An air cylinder on a screwdriving robot presses plastic cases sideways against a fixed stop. Design the piece between the cylinder's moving plate and the case.

- Datum: plate's face when retracted; middle of the cylinder; its underside.
- The fixed stop is 103.5 from the plate; stroke 10. Cases are 80 to 87 wide.
- Plate threads: M3, 7 deep, at y = ±12, z = 11. The plate is 41 wide and reaches z = 16.5.
- The case's underside is at z = 10. Below it, a recess in the nest lets the piece in; it opens 28 to one side of the cylinder's middle and 36 to the other, reversed on the mirrored fixture. It ends 26 from the plate's retracted face, in corners of radius 4.2. The fixture's surface is at z = 4.
- Force up to 79 N. The cases' visible sides must not be marked.
- 600 a year, dry indoor use.

The thickness follows from the stroke. To admit an 87 case it must be under 16.5, and to grip an 80 case it must be over 13.5. I take 15, which gives a range of 78.5 to 88.5.

Acetal is softer than metal, slides well and mills cleanly from plate, so it suits a face that meets finished plastic. The piece is 52 wide and runs from z = 5 to 17. It clears the fixture by 1 and the recess's nearer side by 2, and its face, inside the broken edges, touches the lowest 6.7 mm of the case. The counterbores and round corners take 48 of these 51.4 x 6.7 = 344 mm², so at 79 N the pressure is 79 / 296 = 0.27 MPa. With no case in the nest the piece runs out to 25, which is 1 short of the recess's end, and passes the recess's round corner by only 0.5.

The screws go in from the working face. Their counterbores are 9 deep and leave 6 under the heads, so an M3 x 12 gets 6 of thread in the plate. The heads end 6 below the face and can't touch the case.

An 87 case goes in with only 1.5 to spare, so it can scrape on the upper edge, and a sharp edge would mark it. The rim of the working face and the mouths of the counterbores are therefore chamfered by 0.3.

CAD program (CadQuery, mm):

```python
"""Pusher. x = 0 is the cylinder's rear: the plate's retracted face is at x = -59, and the case lies toward -x."""

import cadquery as cq

CLEAR = {2.5: 2.9, 3: 3.4, 4: 4.5, 5: 5.5, 6: 6.6, 8: 9}
COUNTERBORE = {2.5: 5, 3: 6, 4: 8, 5: 10, 8: 14}
CYLINDER_SIZE = (48, 42, 17)
PUSHER_X = -59
PUSHER_SCREW_Y = 12
PUSHER_SCREW_Z = 11
PUSHER_T, PUSHER_SEAT = 15, 6  # it grips work from 78.5 to 88.5 wide
EDGE_BREAK = 0.3  # on the working face, so that it doesn't mark the case

result = (
    cq.Workplane("YZ", origin=(PUSHER_X, 0, (5 + CYLINDER_SIZE[2]) / 2))
    .rect(2 * 26, CYLINDER_SIZE[2] - 5)
    .extrude(-PUSHER_T)
    .edges("|X")
    .fillet(2)
    .faces("<X")
    .workplane(origin=(PUSHER_X - PUSHER_T, 0, PUSHER_SCREW_Z))
    .pushPoints([(-PUSHER_SCREW_Y, 0), (PUSHER_SCREW_Y, 0)])
    .cboreHole(CLEAR[3], COUNTERBORE[3], PUSHER_T - PUSHER_SEAT)
    .faces("<X")
    .edges()
    .chamfer(EDGE_BREAK)  # the face's rim and the counterbores' mouths
)
```
